While a server drive's connector is being soldered, two small locks must keep its plastic ears tight against the circuit board, which makes a million locks a year. Measured up from the ear's underside, each sits in a slot 0.3 mm wide that is 3.04 mm long up to 0.8 mm and 1.8 mm long from there to the ear's top at 2.1 mm; the board lies on the ear, 1.2 mm thick, with a 1.4 mm plated hole over the slot's middle and 2.5 mm of free height above. The lock is pressed in from below, snaps into the board once by hand force, and is then soldered in the hole.

It has to spring once and then take solder, so it is blanked flat from 0.3 mm spring-hard phosphor bronze and tinned over nickel.

The 3 mm foot has barbs of 0.07 mm a side, which bite 0.05 mm into the ear. Above it rise two prongs, 1.3 mm across and tapering from 0.35 to 0.26 mm, with hooks that measure 1.56 mm across.

In the hole each prong bends in by about 0.1 mm over 2.9 mm. As a uniform beam that is at most 1.5 × 0.35 × 0.1 / 2.9² = 0.6% strain, near the limit even of spring-hard strip, but it happens only once.

The hooks slope. At the board's upper face they are 1.40 mm across, while the hole leaves 1.37 mm for a strip this thick, so they keep pressing on its edge and draw the ear up to the board. The tips stand 1 mm above the board.

The model, in FreeCAD:

```python
"""Board lock."""

import FreeCAD as App
import Part
from FreeCAD import Vector

FIT = 0.25  # from the ear's underside up to the barbs
TONGUE_T = 1.23
TONGUE_Z = 3.5
BARB = 0.07
EAR_H = 2.1
LOCK_Y = 14.5
LOCK_T = 0.3
LOCK_W = 3
LOCK_H = 0.8
FORK_W, FORK_SLIT, PRONG, HOOK, HOOK_RAMP, HOOK_Z, FORK_TIP = 1.3, 0.6, 0.26, 0.13, 0.65, 0.4, 1
BOARD_T = 1.2
TONGUE_TOP = TONGUE_Z + TONGUE_T / 2
BOARD_Z, BOARD_TOP = TONGUE_TOP, TONGUE_TOP + BOARD_T
EAR_Z = BOARD_Z - EAR_H


def lock_outline():
    """A barbed foot for the plug's ear, and two tapered prongs whose hooks spring through the board and draw the ear onto it, in (y, z).

    The ear's underside is at z = EAR_Z, 2.015 mm above the origin, and the slot's middle at y = LOCK_Y.
    """
    foot, side, root, hook = LOCK_W / 2, FORK_W / 2, EAR_Z + LOCK_H, BOARD_TOP + HOOK_Z
    half = [(foot, EAR_Z), (foot, EAR_Z + FIT), (foot + BARB, EAR_Z + FIT), (foot, root), (side, root),
            (side, hook - HOOK_RAMP), (side + HOOK, hook), (2 * PRONG, BOARD_TOP + FORK_TIP), (PRONG, BOARD_TOP + FORK_TIP),
            (side - PRONG, hook - HOOK_RAMP), (FORK_SLIT / 2, root)]
    return [(LOCK_Y + y, z) for y, z in half] + [(LOCK_Y - y, z) for y, z in reversed(half)]


points = [Vector(y, z, 0) for y, z in lock_outline()]
result = Part.Face(Part.makePolygon(points + points[:1])).extrude(Vector(0, 0, LOCK_T))
Part.show(result)
```
